- Sits in the back of a pump case round a 30 mm shaft. It backs the spring of a mechanical seal, stops the seal's fixed ring from turning, and keeps flush water in.
- Datum: back face of the case, forward positive.
- Case bore: 44 mm, 10 mm deep.
- Behind the case, 7 mm is free.
- Fixed ring: 35 mm tail, its back at 5.5, notched for two 2 mm pins on opposite sides at 8. It slides.
- Wave spring: 35 × 31 mm, 3 mm high when fitted, 65 N, behind the ring.
- Lip seal 30 × 40 × 5, fitted from behind.
- Flush water at 0.3 bar arrives and leaves at height 5.5, through 4 mm ducts 19.3° off the line square to the pins, both toward the same pin.
- Product may leak into the water.
- 600 a year, two per pump.

Three things share one axis here, the spring, the ring's tail and the lip seal, so I turn one bush with all their seats. 316L is right for water that may carry product.

The front pocket is 35.4 mm wide and starts at 2.5, which gives the spring its 3 mm. A 1.5 mm web with a 31 mm hole backs it. Behind the web is the 40 mm seat for the lip seal. All that needs 14 mm of length and the case offers 10, so the bush stands 4 mm out at the back, within the free 7.

The outside is 44.04 mm, a press fit that needs no screws, with a chamfer to start it. Two cross holes grip the pins. Two 5 mm holes face the ducts and are larger than them, so a small error in angle doesn't choke the flow.

The model, in OpenSCAD:

```openscad
// Seal housing. Pressed into the back of the case; it carries the standing ring's spring and pins, and the lip seal that keeps the flush water in.

$fn = 192;

CENTRES = 64;
LEAD_IN = 0.5;
FLUSH_Y = 52;
TAIL_D = 35;
SHAFT_HOLE = 31;
TAIL_ROOM = TAIL_D + 0.4;
HOUSING_D = 44;
HOUSING_FIT = 0.04;
HOUSING_FROM = -4;
HOUSING_TO = 10;
SPRING_AT = 2.5;
FLUSH_LIP_OD = 40;
FLUSH_LIP_W = 5;
PIN_D = 2;
PIN_L = 6;
PIN_AT = 8;
DUCT_X = 57;
INLET_D = 5;
INLET_AT = 5.5;
DUCT_SLANT = atan2(FLUSH_Y - CENTRES / 2, DUCT_X);
PRESS = 0.02;
HOUSING_PINS = [-90, 90];
INLETS = [DUCT_SLANT, 180 - DUCT_SLANT];
eps = 0.1;

// A half section of (diameter, z) points, revolved about z.
module turned(points) {
    rotate_extrude()
        polygon([for (p = points) [p[0] / 2, p[1]]]);
}

// Radial holes through the wall, one at each angle.
module holes(angles, d, z) {
    for (a = angles)
        rotate([0, 0, a])
            translate([HOUSING_D / 2 - PIN_L, 0, z])
                rotate([0, 90, 0])
                    cylinder(d = d, h = PIN_L + HOUSING_FIT / 2 + eps);
}

module housing() {
    outside = HOUSING_D + HOUSING_FIT;
    difference() {
        turned([
            [FLUSH_LIP_OD + 2 * LEAD_IN, HOUSING_FROM],
            [outside, HOUSING_FROM],
            [outside, HOUSING_TO - LEAD_IN],
            [outside - 2 * LEAD_IN, HOUSING_TO],
            [TAIL_ROOM, HOUSING_TO],
            [TAIL_ROOM, SPRING_AT],
            [SHAFT_HOLE, SPRING_AT],
            [SHAFT_HOLE, HOUSING_FROM + FLUSH_LIP_W],
            [FLUSH_LIP_OD, HOUSING_FROM + FLUSH_LIP_W],
            [FLUSH_LIP_OD, HOUSING_FROM + LEAD_IN]
        ]);
        holes(HOUSING_PINS, PIN_D - PRESS, PIN_AT);
        holes(INLETS, INLET_D, INLET_AT);
    }
}

housing();
```
